Two wall-hung bathroom modules, together 1,000 mm wide, share one top that carries a vessel basin and a mixer. Measure right from the modules' left end and forward from the wall.

- Modules: drilled for 4 × 30 mm screws from below, through 16 mm boards. Places: 100, 300, 500 and 700 right, at 48 and 392 forward; also 900 right, at 120 and 380 forward.
- Drawer front: its face is 460 forward and should be sheltered from drips.
- Mixer: at 400 right, 36 forward; a 34.5 mm spigot centres it.
- Basin: centred at 400 right, 245 forward, on a foot 576 × 326 mm. Its waste nut and seal, 63 mm across, hang below and are tightened before it is set down.
- The cabinet's sides leave a span of 768 mm under the basin.
- Load: 900 N on the basin, its own weight included.
- All four edges get 1 mm strips.
- Standing water is likely. 3,000 a year.

Water and a 900 N load over a 768 mm span are the hard points. I take 22 mm moisture-resistant MDF with a melamine face, as plain MDF swells wherever water gets past a strip or into a bore. Treated as a point load at mid-span, 900 N gives 173 N·m. The weakest section runs through both plumbing holes, where 385 mm of the 495 mm depth remains, and sees about 5.6 MPa.

The board measures 1,000 × 495 mm and starts 1 mm from the wall. With its strips it ends 497 mm forward, 37 mm past the drawer front. A 460 mm board would end only 2 mm past it. That is too little to shelter the front: water clings to the underside and runs back further than 2 mm. The drawer's pull also reaches 488 mm forward, 4 mm below the board. It would catch the drops from a shorter overhang, and they could run off its ends onto the front. So a drip groove 4 mm wide and 3 mm deep runs the whole length of the underside, centred 490 mm forward, and the drops fall clear of the pull. I ask the strips' designer for end strips 495 mm long, which also close the groove's ends.

The mixer hole is 35 mm, a close fit on the 34.5 mm spigot. The waste hole is 75 mm, which leaves 6 mm around the nut's flange for fitting.

Ten pilot holes from below are 14.5 mm deep. The screws enter 14 mm and 7.5 mm of board stays above, so the top face is unbroken. All holes and the groove are routed from the underside in one clamping, and the two raw bores and the groove are sealed.

The part in CadQuery (millimetres):

```python
"""Countertop.

x runs right from the middle of its length, 500 from the modules' left end.
y is 0 at the wall and negative forward; z runs up from the underside.
"""

import cadquery as cq

board, top_t, band = 16, 22, 1
cabinet_w = 800
cabinet_d = 440
module_w = 200
top_w, top_d = cabinet_w + module_w, 496
carcass_screw = (4, 30)
rail_w = 96
rail_screws = [(x, -rail_w / 2) for x in (-300, -100, 100, 300)]
module_screws = [(0, -120), (0, -380)]
basin_y = -245
waste_hole = 75
tap_y = -36
tap_hole = 35
# Drip groove along the underside; drops fall clear of the drawer's pull.
drip_y, drip_w, drip_depth = -490, 4, 3

# Pilot holes for screws that first pass through the modules' boards.
screw_d, screw_length = carcass_screw
pilot_d = round(0.7 * screw_d, 1)
pilot_depth = screw_length - board + 0.5

cabinet_x, module_x = -module_w / 2, cabinet_w / 2
pilots = [(cabinet_x + x, row) for x, y in rail_screws for row in (y, -cabinet_d - y)]
pilots += [(module_x + x, y) for x, y in module_screws]

top = (
    cq.Workplane("XY")
    .moveTo(0, -top_d)
    .box(top_w, top_d - band, top_t, centered=(True, False, False))
    .pushPoints([(cabinet_x, tap_y)])
    .circle(tap_hole / 2)
    .cutThruAll()
    .pushPoints([(cabinet_x, basin_y)])
    .circle(waste_hole / 2)
    .cutThruAll()
    # up from the underside
    .pushPoints(pilots)
    .circle(pilot_d / 2)
    .cutBlind(pilot_depth)
    .pushPoints([(0, drip_y)])
    .rect(top_w, drip_w)
    .cutBlind(drip_depth)
)

result = top
```
